Where the lead leaves a small servo's plastic case, it needs holding and protecting from the edge. The lead is a flat ribbon of three 1.2 mm wires at 1.25 mm pitch, standing upright.

Measure from the outer face of the end wall, which is 0.85 mm thick. The wall has a notch 5 mm high, open at the top until the next case part closes it. It is 3.2 mm wide at the top and 2.6 at the bottom, and the ribbon runs through its centre. Inside, screw bosses leave 4 mm of width, and a circuit board's edge stands 1.9 mm behind the outer face.

The piece is fitted on the lead first and then caught as the case slides on. Users tug and bend the lead when they fit the servo in a wing. Yearly need: 20,000.

Tugging and bending ask for something soft that grips by squeeze, so I mould it in EPDM, with a blade forming the slot.

The neck is 3.1 × 5.2 mm in a notch that averages 2.9 × 5, so closing the case presses it. The slot is 1.0 mm wide and 3.5 long for a ribbon of 1.2 × 3.7, and the pressed neck tightens it further. That holds the lead without glue.

A flange of 3.8 × 6.2 × 0.8 mm on each side of the wall takes a pull either way and hides the tapered notch. The neck is 0.9 mm long, 0.05 more than the wall, so the flanges slip over it. The inner flange ends 1.7 mm behind the outer face, 0.2 short of the board.

Outside, a nose tapers to 2.8 × 4.8 mm and ends 2.8 mm from the wall. It softens the bend where the wires come out.

The model, in FreeCAD:

```python
"""Grommet. Along z from the outer face of the case's end wall; x is across the case."""

import FreeCAD as App
import Part
from FreeCAD import Vector
import math

WALL = 0.85
WIRE_D = 1.2
WIRE_PITCH = 1.25
GROMMET_HIGH, GROMMET_WIDE, GROMMET_FLANGE, GROMMET_OUT, GROMMET_R = 6.2, 3.8, 0.8, 2.8, 0.6
NOSE_ROOT, NOSE_TIP, NOSE_EDGE_R = (3.3, 5.4), (2.8, 4.8), 0.25
NOTCH_WIDE, NOTCH_HIGH, NOTCH_PLAY = 2.9, 5, 0.05  # its width at half height
NECK_SQUEEZE, RIBBON_SQUEEZE = 0.2, 0.2  # the notch presses the grommet, and that grips the lead


def rounded_rectangle(wide, high, r, z):
    x, y = wide / 2, high / 2
    m = r * (1 - math.sqrt(0.5))  # from the sharp corner to the middle of the arc, in x and y
    return Part.Wire([
        Part.LineSegment(Vector(-x + r, -y, z), Vector(x - r, -y, z)).toShape(),
        Part.Arc(Vector(x - r, -y, z), Vector(x - m, -y + m, z), Vector(x, -y + r, z)).toShape(),
        Part.LineSegment(Vector(x, -y + r, z), Vector(x, y - r, z)).toShape(),
        Part.Arc(Vector(x, y - r, z), Vector(x - m, y - m, z), Vector(x - r, y, z)).toShape(),
        Part.LineSegment(Vector(x - r, y, z), Vector(-x + r, y, z)).toShape(),
        Part.Arc(Vector(-x + r, y, z), Vector(-x + m, y - m, z), Vector(-x, y - r, z)).toShape(),
        Part.LineSegment(Vector(-x, y - r, z), Vector(-x, -y + r, z)).toShape(),
        Part.Arc(Vector(-x, -y + r, z), Vector(-x + m, -y + m, z), Vector(-x + r, -y, z)).toShape(),
    ])


def rounded_block(wide, high, r, z, height):
    return Part.Face(rounded_rectangle(wide, high, r, z)).extrude(Vector(0, 0, height))


def ribbon_slot(z):
    r = (WIRE_D - RIBBON_SQUEEZE) / 2
    y = WIRE_PITCH
    return Part.Face(Part.Wire([
        Part.LineSegment(Vector(r, -y, z), Vector(r, y, z)).toShape(),
        Part.Arc(Vector(r, y, z), Vector(0, y + r, z), Vector(-r, y, z)).toShape(),
        Part.LineSegment(Vector(-r, y, z), Vector(-r, -y, z)).toShape(),
        Part.Arc(Vector(-r, -y, z), Vector(0, -y - r, z), Vector(r, -y, z)).toShape(),
    ]))


neck = WALL + NOTCH_PLAY
flange = rounded_block(GROMMET_WIDE, GROMMET_HIGH, GROMMET_R, 0, GROMMET_FLANGE)
nose = Part.makeLoft([
    rounded_rectangle(*size, GROMMET_R, z)
    for z, size in ((GROMMET_FLANGE, NOSE_ROOT), (GROMMET_OUT, NOSE_TIP))
], True, False)
nose = nose.makeFillet(NOSE_EDGE_R, [e for e in nose.Edges if e.CenterOfMass.z > GROMMET_OUT - 0.01])
# neck and inner flange
neck_block = rounded_block(NOTCH_WIDE + NECK_SQUEEZE, NOTCH_HIGH + NECK_SQUEEZE, NOSE_EDGE_R, -neck, neck)
inner_flange = rounded_block(GROMMET_WIDE, GROMMET_HIGH, GROMMET_R, -neck - GROMMET_FLANGE, GROMMET_FLANGE)
part = flange.fuse(nose).fuse(neck_block).fuse(inner_flange)
part = part.cut(ribbon_slot(-GROMMET_OUT).extrude(Vector(0, 0, 2 * GROMMET_OUT)))

result = part
Part.show(result)
```
